Seven conductors leave a drone's sealed speed controller through one opening, which must keep out hose jets from -30 to 50 °C. The opening is 33.6 mm wide and 7.2 mm high in a wall 2.4 mm thick, split near mid-height between an upper case and a lower tray that close on each other. From its centre, y across and z up: three rigid 4 mm phase pins at y 0 and ±5.6 and two 4 mm supply leads at y ±11, all at z +0.7; two 3 mm cables at y ±14.5, z -1.6. The leads are threaded before they get their plugs. When the controller is unplugged from the motor, nothing may be dragged out through the wall. We need 1,500 yearly.

One block for all seven conductors leaves a single edge to seal. Silicone stays soft at -30 °C, and the piece is pressed in a simple mould that parts at the lip.

The body is 34.2 × 7.8 mm, 0.3 mm larger than the opening on every side. As case and tray close, they squeeze it, and it tightens on the conductors. The holes therefore only match the conductors, at 4 and 3 mm, and the leads thread through without force. No slits are needed, since the plugs come later.

Setting the thin cables lower than the supply leads leaves 0.7 mm of rubber between their holes, where side by side the holes would touch. The body is 3 mm thick, a little more than the wall. Inside the wall a lip 1.5 mm thick and 8.9 mm high overlaps the opening above and below, so a pull on the leads draws it against the wall.

CAD program (OpenSCAD, mm):

```openscad
// Grommet. The opening's centre lies at y = 0, z = 51.7; x points out of the controller, and the wall's outer face is at x = -55.5.

$fn = 96;

BOARD_T = 1.6;
CASE_FRONT = -55.5;
CASE_WALL = 2;
BOARD_TOP = 56;
GROMMET_Y = 16.8;
GROMMET_Z = 51.7;
GROMMET_H = 7.2;
BULLET_D = 4;
BULLET_PITCH = 5.6;
LEAD_Z = BOARD_TOP - BOARD_T - BULLET_D / 2;
PHASES = [-BULLET_PITCH, 0, BULLET_PITCH];  // U, V, W
// y and z in the grommet, diameter
LEADS = [
    [-14.5, 50.1, 3],  // signal
    [-11, LEAD_Z, 4],  // plus
    [11, LEAD_Z, 4],   // minus
    [14.5, 50.1, 3]    // lamp
];

back = CASE_FRONT - CASE_WALL - 0.5;

// A rectangle between two corners, with its corners rounded.
module box_outline(a0, a1, b0, b1, radius) {
    offset(r = radius)
        offset(delta = -radius)
            translate([a0, b0])
                square([a1 - a0, b1 - b0]);
}

module grommet_outline(grow = 0, radius = 0.4) {
    box_outline(-GROMMET_Y - grow, GROMMET_Y + grow,
                GROMMET_Z - GROMMET_H / 2 - grow, GROMMET_Z + GROMMET_H / 2 + grow, radius);
}

// Puts a part drawn in y and z at x, with its height along x.
module across(x) {
    translate([x, 0, 0])
        rotate([90, 0, 90])
            children();
}

module grommet() {
    across(back)
        difference() {
            union() {
                // Plug in the wall's opening
                linear_extrude(CASE_FRONT - back + 0.5)
                    grommet_outline(0.3, 0.4);
                // Flange inside the wall
                mirror([0, 0, 1])
                    linear_extrude(1.5)
                        box_outline(0.3 - GROMMET_Y, GROMMET_Y - 0.3,
                                    GROMMET_Z - 4.1, GROMMET_Z + 4.8, 0.5);
            }
            for (lead = concat(LEADS, [for (y = PHASES) [y, LEAD_Z, BULLET_D]]))
                translate([lead[0], lead[1], 0])
                    cylinder(d = lead[2], h = 12, center = true);
        }
}

grommet();
```
